A cast terminal box is screwed on top of a motor, and coolant must not creep in between. This gasket seals that joint.

Datum is the middle of the box's front lower edge, x across and y rearward. Both castings are machined flat and overlap over 131.3 mm in x, and in y from 0.4 to 34.6, between edges broken by 0.4 mm. Four M5 screws pass at x ±51, y 17 and 28. Three cable passages, 12 mm across, lie at x −20, 20 and 36, all at y 18. An earth screw's 4 mm hole in the box floor, at x −36, y 24, opens toward the joint and must be shut off.

The joint closes to 0.85 mm. Oil mist and coolant are present, and the motor's thermostat trips at 100 °C. One goes into each of 1,500 motors a year.

Cork-filled nitrile sheet, of a firm grade for 120 °C, stands oil and coolant and the temperature here. A flat sheet is enough, because both faces are machined.

The sheet is 1 mm thick and is to be squeezed to 0.85, or 15 %. Solid rubber will not do that in a pad this wide. It keeps its volume, so 15 % of 4,150 mm² by 1 mm, or 620 mm³, would have to bulge out about 1.4 mm along every edge, into the cable passages too. Four M5 screws at 5 kN each press with only 4.8 MPa, which squeezes it by a percent or two, mostly near the screws. With cork in it, the sheet gives in volume. The firm grade yields about 15 % at 2.8 MPa; that takes 2.9 kN a screw, or about 3 N m on an M5.

The outline is 131 by 35 mm with 2 mm corners, just inside the width the castings share, so no lip stands out to be caught or peeled. At front and rear it ends flush with the castings, over their broken edges.

It is a full pad rather than a narrow frame. The sheet then surrounds each screw and passage separately, and simply covers the earth screw's hole. The narrowest land to the outside is 4.25 mm, behind the rear screws, and 3.85 mm of it is pressed.

The seven holes match the castings: 5.5 mm for the screws and 12 mm for the passages. A steel-rule die cuts outline and holes in one stroke and costs little at this quantity.

The model, in build123d:

```python
"""Box gasket."""

from build123d import *

CLEARANCE = {3: 3.4, 4: 4.5, 5: 5.5, 6: 6.6, 8: 9}
GASKET_T = 1  # firm cork-filled nitrile sheet: solid rubber would not squeeze to 0.85
FLANGE_T = 19
YOKE_L = 137
HOUSING_AT = FLANGE_T + YOKE_L
BARREL_L = 80
PEDESTAL_W = 134
WAY_D = 12
WAY_AT = 219
REAR_WAY = (-20, 59)
FAR_WAY, SIGNAL_WAY, NEAR_WAY = WAY_XS = (20, REAR_WAY[0], -36)
BOX_AT = 201
BOX_SCREW_X = 51
BOX_SCREW_AT = (218, 229)
BOX_HOLES = [(side * BOX_SCREW_X, z - BOX_AT) for z in BOX_SCREW_AT for side in (1, -1)]
BOX_WAYS = [(-x, WAY_AT - BOX_AT) for x in WAY_XS]
BOX_GASKET = (PEDESTAL_W - 3, HOUSING_AT + BARREL_L - BOX_AT, 2)

with BuildPart() as gasket:
    with BuildSketch():
        RectangleRounded(*BOX_GASKET, align=(Align.CENTER, Align.MIN))
        for places, d in ((BOX_HOLES, CLEARANCE[5]), (BOX_WAYS, WAY_D)):
            with Locations(*places):
                Circle(d / 2, mode=Mode.SUBTRACT)
    extrude(amount=GASKET_T)

result = gasket.part
```
